Two ball screws side by side drive the forks of a wafer robot. This block carries their tail ends and stops the forks at the end of their return stroke. Measure from the block's face toward the forks, the head's midline and the head's floor.

- Screw axes: 21 mm either side, 21 mm high. Each tail runs in a 626 bearing (19 mm outside, 6 wide), flush with the face.
- The far ends are fixed 406 mm away. The screws are steel and the head aluminium; they may warm by 30 K.
- Rubber buffers with M4 studs: 48 mm either side, 19 mm high. A drive can push with 135 N.
- M4 screws come from the floor below and from a cover whose underside is 43 mm up, both 55 mm either side.
- The head's rim leaves 11 mm behind the face and 130 mm of width.
- Clean-room air; 30 a year.

The fixed ends already locate the screws, so the bearings here must slide. Steel and aluminium differ by 406 x 0.000011 x 30 = 0.13 mm. I bore the seats to 19.02 mm, a sliding fit, and 7 mm deep for a 6 mm bearing: the spare millimetre also takes up length errors.

The block is milled from 6061, 122 x 43 x 10 mm. Behind each seat a 3 mm wall remains, with a 14 mm hole that clears the screw's end.

M4 threads, 10 mm deep, enter top and bottom in the middle of the thickness. The buffers' M4 holes go right through.

When a drive pushes on its buffer, the block tries to tip over its back edge. With no help from the cover, the floor screw beside that buffer takes nearly all of 135 x 19 / 5 = 510 N, which M4 carries easily. Anodising is masked off the bearing seats.

The part in FreeCAD (millimetres):

```python
"""Head tail block. Its face toward the forks lies on x = 0, and the head's floor on z = 8: heights here are 8 more than above the floor."""

import FreeCAD as App
import Part
from FreeCAD import Vector


def grid(dx, dy, about=(0, 0)):
    """The corners of a rectangle dx by dy; two points if one of the sizes is 0."""
    return sorted({(about[0] + i * dx / 2, about[1] + j * dy / 2) for i in (-1, 1) for j in (-1, 1)})


BEARINGS = {"626": (6, 19, 6), "608": (8, 22, 7), "6000": (10, 26, 8), "6003": (17, 35, 10)}
HEAD_FLOOR = 8
HEAD_BLOCK_TOP = 51
FORK_SCREW_Y, FORK_SCREW_Z, FORK_RAIL_Y = 21, 29, 48
TAIL_BLOCK_T = 10
HEAD_BLOCK_WIDE = 122
HEAD_BLOCK_SCREWS = 110
FORK_BUFFER_Z = 27
FORK_FLOAT = 1
FLOATING_FIT = 0.02


def both(size):
    return -size / 2, size / 2


def holes(d, span, at, axis="Z"):
    """Cylinders to cut that span along axis; at holds the other two coordinates, in x, y, z order."""
    length = span[1] - span[0]
    if axis == "X":
        return [Part.makeCylinder(d / 2, length, Vector(span[0], y, z), Vector(1, 0, 0)) for y, z in at]
    return [Part.makeCylinder(d / 2, length, Vector(x, y, span[0])) for x, y in at]


def head_block(x):
    """A cross block of the head, tapped for the base below, the cover above and a buffer for each fork."""
    y = both(HEAD_BLOCK_WIDE)
    block = Part.makeBox(x[1] - x[0], y[1] - y[0], HEAD_BLOCK_TOP - HEAD_FLOOR, Vector(x[0], y[0], HEAD_FLOOR))
    cuts = []
    for span in ((HEAD_FLOOR, HEAD_FLOOR + 10), (HEAD_BLOCK_TOP - 10, HEAD_BLOCK_TOP)):
        cuts += holes(4, span, grid(0, HEAD_BLOCK_SCREWS, (sum(x) / 2, 0)))
    cuts += holes(4, both(2 * TAIL_BLOCK_T), grid(2 * FORK_RAIL_Y, 0, (0, FORK_BUFFER_Z)), "X")
    return block.cut(cuts)


screws = grid(2 * FORK_SCREW_Y, 0, (0, FORK_SCREW_Z))
part = head_block((-TAIL_BLOCK_T, 0))
part = part.cut(holes(BEARINGS["626"][1] + FLOATING_FIT, (-BEARINGS["626"][2] - FORK_FLOAT, 0), screws, "X"))
part = part.cut(holes(14, (-TAIL_BLOCK_T, 0), screws, "X"))

result = part.removeSplitter()
Part.show(result)
```
